A hand lifts a 9.4 kg garden robot by this bar at its tail, level or with the nose hanging down, and 30,000 are needed a year. Measured from the point midway between them, the floating outer shell offers two downward-facing bosses at 44 mm to either side, for 3.9 mm screws driven from below. The chassis has a shelf 44 mm wide whose underside lies 16 mm below that point, with a lip 14.4 mm behind it that hangs to 22 mm below; the shell travels 6 mm forward and back and must rise 2 mm before the bar takes the chassis along, and other chassis parts come within 15 mm in front.

The bar has to pass under the shelf, so its top lies 18 mm below the bosses, which gives the 2 mm of free lift. It is 16 mm wide: at the end of the shell's travel it stays 0.4 mm clear of the lip, and the lip catches it when the machine hangs.

If someone lifts by the shell, 92 N from the shelf bends the bar between its screws: 46 x 44 - 46 x 11 = 1,520 N mm. On the hollow section, 14 mm deep with 2.4 mm walls, that is about 8 MPa. Glass-filled polypropylene bears this easily, jerks included, and doesn't mind the wet.

The pockets open upward, so between the two posts the fingers meet a closed underside with edges rounded by 2.5 mm. Two posts rise to the bosses. They are bored from below, and the screw heads sit deep inside under a 3 mm floor. Everything draws up or down, so the mould needs no slide.

The model, in FreeCAD:

```python
"""Tail grip. The bar under the shell's tail that the fingers lift by. It lies under the chassis' shelf and before its lip, and so carries the chassis, level or hanging.
The origin is on the floor under the rear axle, with the nose toward -x and z up; the point midway between the shell's bosses lies at (134, 0, 150)."""

import math
import FreeCAD as App
import Part
from FreeCAD import Vector

DRAFT = 1.5
ROOT_R = 0.8
LIFT_PLAY = 2                   # the shell rises so far before it takes the chassis with it
GRIP_X, GRIP_W, GRIP_L, GRIP_H, GRIP_WALL = 134, 16, 104, 14, 2.4
GRIP_SCREW_Y, GRIP_POST_D, GRIP_POST_Z = 44, 14.4, 150
BIG_CLEAR = 4.3
SPLIT_Z = 134


def slope(degrees):
    return math.tan(math.radians(degrees))


def pair(x, y):
    return [(x, -y), (x, y)]


def oblong(x0, x1, y0, y1, r, z, inset=0.0):
    """A rectangle with round corners at height z, moved inward by inset."""
    x0, x1, y0, y1, r = x0 + inset, x1 - inset, y0 + inset, y1 - inset, r - inset
    up = Vector(0, 0, 1)
    return Part.Wire([
        Part.makeLine(Vector(x0 + r, y0, z), Vector(x1 - r, y0, z)),
        Part.makeCircle(r, Vector(x1 - r, y0 + r, z), up, 270, 360),
        Part.makeLine(Vector(x1, y0 + r, z), Vector(x1, y1 - r, z)),
        Part.makeCircle(r, Vector(x1 - r, y1 - r, z), up, 0, 90),
        Part.makeLine(Vector(x1 - r, y1, z), Vector(x0 + r, y1, z)),
        Part.makeCircle(r, Vector(x0 + r, y1 - r, z), up, 90, 180),
        Part.makeLine(Vector(x0, y1 - r, z), Vector(x0, y0 + r, z)),
        Part.makeCircle(r, Vector(x0 + r, y0 + r, z), up, 180, 270),
    ])


def prism(corners, z0, z1, draft=DRAFT):
    """The outline at z0, drawn to z1 and narrowing on the way by the draft."""
    return Part.makeLoft([oblong(*corners, z0), oblong(*corners, z1, abs(z1 - z0) * slope(draft))], True, True)


def peg(d, z0, z1, centre, draft):
    """A boss or a core pin, d across at z0 and narrowing toward z1."""
    return Part.makeCone(d / 2, d / 2 - (z1 - z0) * slope(draft), z1 - z0, Vector(*centre, z0))


def rod(d, z0, z1, centre):
    return Part.makeCylinder(d / 2, z1 - z0, Vector(*centre, z0))


def level(edge, z):
    """Whether an edge lies flat at height z."""
    box = edge.BoundBox
    return abs(edge.CenterOfMass.z - z) < 0.001 and box.ZLength < 0.01


GRIP_Z = SPLIT_Z - LIFT_PLAY

plan = (GRIP_X - GRIP_W / 2, GRIP_X + GRIP_W / 2, -GRIP_L / 2, GRIP_L / 2, GRIP_W / 2 - 1)
bottom = GRIP_Z - GRIP_H
reach, half, bore = GRIP_SCREW_Y - GRIP_POST_D / 2, GRIP_W / 2 - GRIP_WALL, GRIP_POST_D - 2 * GRIP_WALL

grip = prism(plan, GRIP_Z, bottom)
grip = grip.makeFillet(2.5, [e for e in grip.Edges if level(e, bottom)])

for k in range(4):
    pocket = (GRIP_X - half, GRIP_X + half, reach * (k - 2) / 2 + 0.8, reach * (k - 1) / 2 - 0.8, 1.5)
    grip = grip.cut(prism(pocket, GRIP_Z, bottom + GRIP_WALL))

for at in pair(GRIP_X, GRIP_SCREW_Y):
    grip = grip.fuse(peg(GRIP_POST_D, GRIP_Z, GRIP_POST_Z, at, 1)).removeSplitter()
    grip = grip.cut(peg(bore, bottom, GRIP_POST_Z - 3, at, 1))
    grip = grip.cut(rod(BIG_CLEAR, GRIP_POST_Z - 3, GRIP_POST_Z, at))

# the floors of the pockets and the feet of the posts
floors = [e for e in grip.Edges if level(e, bottom + GRIP_WALL)]
feet = [e for e in grip.Edges if level(e, GRIP_Z)
        and isinstance(e.Curve, Part.Circle) and abs(e.Curve.Radius - GRIP_POST_D / 2) < 0.001]
grip = grip.makeFillet(ROOT_R, floors + feet)

result = grip
Part.show(result)
```
